A welding head is held on a guide ring by a short clamping chain. This part is one side of the chain's last link, and the same part serves on both sides.

- It joins two pins that lie 55 mm from the ring's axis and 31.75 mm apart.
- The first pin is 5.00 mm thick and must not turn in the link. The second is 4.97 mm and must turn freely.
- Measured from the link's middle plane, the neighbours leave 9.05 to 12.15 mm at the first pin and 9.1 to 12.25 mm at the second.
- On one side of the link, a drive chain lies in the ring under the part and reaches 43.4 mm from the ring's axis.
- The whole chain pulls with 450 N, shared by two sides.
- Spatter and damp are usual.
- 300 are needed a year.

Strength hardly matters here. Each plate takes 225 N, and a 17 mm wide eye with a 5 mm hole in 3 mm sheet has 36 mm² of section, so it sees about 6 MPa. The space decides instead. Sheet of 3 mm leaves 0.1 mm of play at the first pin and 0.15 mm at the second.

Midway between the pins, the line joining them is only 52.7 mm from the ring's axis. With straight sides 8.5 mm from that line, the edge passes at 44.2 mm, which is 0.8 mm clear of the drive chain. Ends of 10 mm radius would foul it.

The outline is laser-cut from 304 stainless, which needs no coating against damp. A laser edge is too rough for a pin, so both holes are reamed: 4.98 mm to grip the first pin and 5.00 mm to turn on the second. The plate is flat and has no handed features, so one part fits both sides.

CAD program (build123d, mm):

```python
"""Chain plate. The first pin's axis is Z, the second pin lies on +X, and z = 0 is one face of the plate."""

from math import acos, atan2, cos, hypot, pi, radians, sin, tan
from build123d import *

RIGHT = (1, 0, 0)
AHEAD = (0, 0, 1)
CUT = Mode.SUBTRACT
LEAD_IN = 0.3
PIN_D = 5  # hinge and roller pins
PRESS = 0.02  # pins: on the pin, or off the reamer
PLATE_T = 3
PLATE_R = 8.5
LINK_PITCH = 31.75


def facing(spot, way):
    """The place at spot whose Z points that way."""
    way = Vector(way)
    return Location(Plane(spot, x_dir=way.cross(Vector(AHEAD)) if abs(way.Z) < 0.9 else RIGHT, z_dir=way))


def close_bends(bends, mode):
    """Adds the face that runs through bends (start, middle, end), joined by straight lines."""
    edges = []
    for (start, middle, end), following in zip(bends, bends[1:] + bends[:1]):
        if (end - start).length > 1e-6:
            edges.append(Edge.make_three_point_arc(start, middle, end))
        if (following[0] - end).length > 1e-6:
            edges.append(Edge.make_line(end, following[0]))
    face = Face(Wire(edges))
    add(face if face.normal_at().Z > 0 else -face, mode=mode)


def belt(circles, mode=Mode.ADD):
    """The outline of a belt laid anticlockwise round circles (x, y, radius); a negative radius is a hollow."""
    normals = [atan2(b[1] - a[1], b[0] - a[0]) - acos((a[2] - b[2]) / hypot(b[0] - a[0], b[1] - a[1])) for a, b in zip(circles, circles[1:] + circles[:1])]
    bends = []
    for (x, y, radius), start, end in zip(circles, normals[-1:] + normals, normals):
        turn = (end - start) % (2 * pi) if radius >= 0 else -((start - end) % (2 * pi))
        bends.append(tuple(Vector(x + radius * cos(start + turn * f), y + radius * sin(start + turn * f)) for f in (0, 0.5, 1)))
    close_bends(bends, mode)


def half_section(corners):
    """The points (radius, z) of a half section given as (diameter, z) or (diameter, z, chamfer)."""
    points, section = [Vector(c[0] / 2, c[1]) for c in corners], []
    for k, (point, corner) in enumerate(zip(points, corners)):
        neighbours = points[k - 1], points[(k + 1) % len(points)]
        section += [point + (n - point).normalized() * corner[2] for n in neighbours] if len(corner) > 2 else [point]
    return [(p.X, p.Y) for p in section]


def spun(corners):
    return Solid.revolve(Face(Wire.make_polygon([(r, 0, z) for r, z in half_section(corners)])), 360, Axis.Z)


def hole(kind, spots, way, d, depth, through=False, head=None, lead=0, pitch=None):
    """Cuts holes whose mouths lie at spots and face that way; head is a counterbore (diameter, depth)."""
    mouth = [(0, 0), (head[0], 0), (head[0], -head[1]), (d, -head[1])] if head else [(0, 0), (d + 2 * lead, 0), (d, -lead)] if lead else [(0, 0), (d, 0)]
    floor = [(d, -depth), (0, -depth)]
    if not through and kind != "bored":
        pilot, extra = {"tapped": (d - (pitch or 0), 2 * (pitch or 0)), "reamed": (d - 0.2, 0.6), "drilled": (d, 0)}[kind]
        floor = [(d, -depth), *([(pilot, -depth), (pilot, -depth - extra)] if extra else []), (0, -depth - extra - pilot / 2 / tan(radians(70)))]
    with Locations(*[facing(spot, way) for spot in spots]):
        add(spun(mouth + floor), mode=CUT)


def reamed(spots, way, d, depth, through=True):
    hole("reamed", spots, way, d, depth, through, lead=LEAD_IN)


with BuildPart() as plate:
    with BuildSketch():
        belt([(0, 0, PLATE_R), (LINK_PITCH, 0, PLATE_R)])
    extrude(amount=PLATE_T)
    reamed([(0, 0, PLATE_T)], AHEAD, PIN_D - PRESS, PLATE_T)
    reamed([(LINK_PITCH, 0, PLATE_T)], AHEAD, PIN_D, PLATE_T)

result = plate.part
```
